- Seats a scanning sonar upright on the front of a mast panel, on top of an underwater vehicle.
- Datum: the middle of the panel's height, on the sonar's axis.
- Sonar: 3 kg, 106 mm in diameter. Its plain waist runs from -49.5 to 49.5 mm; the body is 1.5 mm larger in radius above and below.
- Two band clamps go round sonar and cradle. They are 12 mm wide and 0.6 mm thick.
- Panel: flat, 5 mm thick, 98 mm high, with two 5.5 mm holes at ±16 mm on the centre line, for M5 x 12 screws from behind. The screws must not touch the sonar.
- Load: 260 N aft at the sonar's top, 158 mm up.
- Sea water, 20 m. A single piece a year.

A round sonar has to sit firmly on a flat panel, so this is a block with a trough, milled from 6061 and anodised. The trough has the sonar's own 53 mm radius. At 56 mm wide it holds about 60° of the body.

It is 98 mm high, the same as the panel, and drops into the 99 mm waist. The sonar's own shoulders then keep it from sliding, and the bands hold it in the trough.

The bands pass behind the block, where it meets the panel. Two grooves, 14 mm wide and 1.2 mm deep, let them through without lifting it. They lie at ±37 mm, clear of the screws.

The web behind the trough is 10 mm. An M5 x 12 screw reaches 7 mm into it and ends 3 mm short of the sonar. A push at the top prises the block over the panel's upper edge with 28 N m, which puts about 350 N on the lower screw.

CAD program (CadQuery, mm):

```python
"""Top cradle."""

from math import sqrt
import cadquery as cq

PANEL_H = 98
TOP_SONAR_D = 106
CRADLE_W, CRADLE_WEB, TOP_BANDS, CRADLE_SCREW = 56, 10, (-37, 37), 16
BAND_GROOVE = (14, 1.2)

TOP_CRADLE_BACK = TOP_SONAR_D / 2 + CRADLE_WEB


def cradle_horn(sonar_d):
    return sqrt(sonar_d**2 - CRADLE_W**2) / 2


def cradle(sonar_d, back, height):
    """The sonar's axis is z, and the cradle lies toward +x."""
    front = cradle_horn(sonar_d) + 1
    sonar = cq.Workplane("XY").circle(sonar_d / 2).extrude(height / 2, both=True)
    return (
        cq.Workplane("XY")
        .box(back - front, CRADLE_W, height)
        .translate(((front + back) / 2, 0, 0))
        .cut(sonar)
    )


back_plane = cq.Workplane("YZ", origin=(TOP_CRADLE_BACK, 0, 0))

result = (
    cradle(TOP_SONAR_D, TOP_CRADLE_BACK, PANEL_H)
    .copyWorkplane(back_plane)
    .pushPoints([(0, z) for z in TOP_BANDS])
    .rect(2 * CRADLE_W, BAND_GROOVE[0])
    .cutBlind(-BAND_GROOVE[1])
    .copyWorkplane(back_plane)
    .pushPoints([(0, -CRADLE_SCREW), (0, CRADLE_SCREW)])
    .hole(5, 2 * CRADLE_WEB)
)
```
